- Runs front to back along a cabinet's side and carries the ends of cross beams that hold heat exchangers and electrical boxes.
- Datum: mid-depth of the cabinet is y = 0, rear positive.
- It is welded to the inner faces of two upright flat bars, which cover y = -485 to -435 and 435 to 485.
- Beams rest on top of it, each held by one M8 bolt and nut, 29 mm in from the bars' faces, at y = -153, 84 and 364.
- Worst loads at those bolts: 1, 5 and 2.5 kN down.
- Used on the left and right, at two heights; the upper pair carries no beam at y = 84.
- Indoors, painted.
- 1,200 a year.

With 5 kN near mid-span, this is a beam about 870 mm long between the uprights. The bending moment at y = 84 is about 1.27 kNm. An 80 x 45 x 6 mm channel in S235, standing with its web against the uprights, has a section modulus of about 18,300 mm³ there with the bolt holes taken off, so the bending stress is 69 MPa. The beams also twist the rail, as they bear 42 mm from the channel's shear centre, which lies behind its web. If the rail took that alone, the 236 Nm at the rear upright would add about 125 MPa of shear, close to the 136 MPa at which S235 yields. The beams hold it upright once they are bolted down flat on its flange, so each must be bolted tight at both ends before it is loaded. Its open side leaves room to get a nut and a spanner under the top flange.

It is 910 mm long, which laps each upright by 20 mm for the weld. The holes are 10 mm for M8, to take up weld error.

The hole pattern isn't symmetrical front to back, so a left and a right rail would differ. I drill both flanges alike: turned over, the same rail fits the other side. The upper pair simply leaves one station empty. It is sawn, drilled, welded in and powder coated.

The model, in CadQuery:

```python
"""Shelf rail. Here x is the cabinet's y, rear positive from mid-depth, and z runs from the back of the web into the cabinet."""

import cadquery as cq

WIDTH = 1650
DEPTH = 1050
POST = 40
IN_Y = DEPTH / 2 - POST
PANEL_DEPTH, STRIP_W, STRIP_T = 20, 50, 6
MAIN_D = 114.3
OUTLET_Y = 280
BEAM_BOLT_X = 770
GAUGE = 27
BOX_Y, FRONT_BEAM_Y, REAR_BEAM_Y = -180, MAIN_D / 2, OUTLET_Y + MAIN_D / 2
RAIL_X = WIDTH / 2 - PANEL_DEPTH - STRIP_T
BOLT_HOLE_D = 10

w, h, wall = 80, 45, 6
length = 2 * IN_Y - STRIP_W - 10

bar = cq.Workplane("XY").box(length, w, h, centered=(True, True, False))
channel = (
    cq.Workplane("XY", origin=(0, 0, wall))
    .box(length + 2, w - 2 * wall, h, centered=(True, True, False))
)

# Each bolt hole passes through both flanges
holes = (
    cq.Workplane("XZ")
    .pushPoints([(y + GAUGE, RAIL_X - BEAM_BOLT_X) for y in (BOX_Y, FRONT_BEAM_Y, REAR_BEAM_Y)])
    .circle(BOLT_HOLE_D / 2)
    .extrude(w, both=True)
)

result = bar.cut(channel).cut(holes)
```
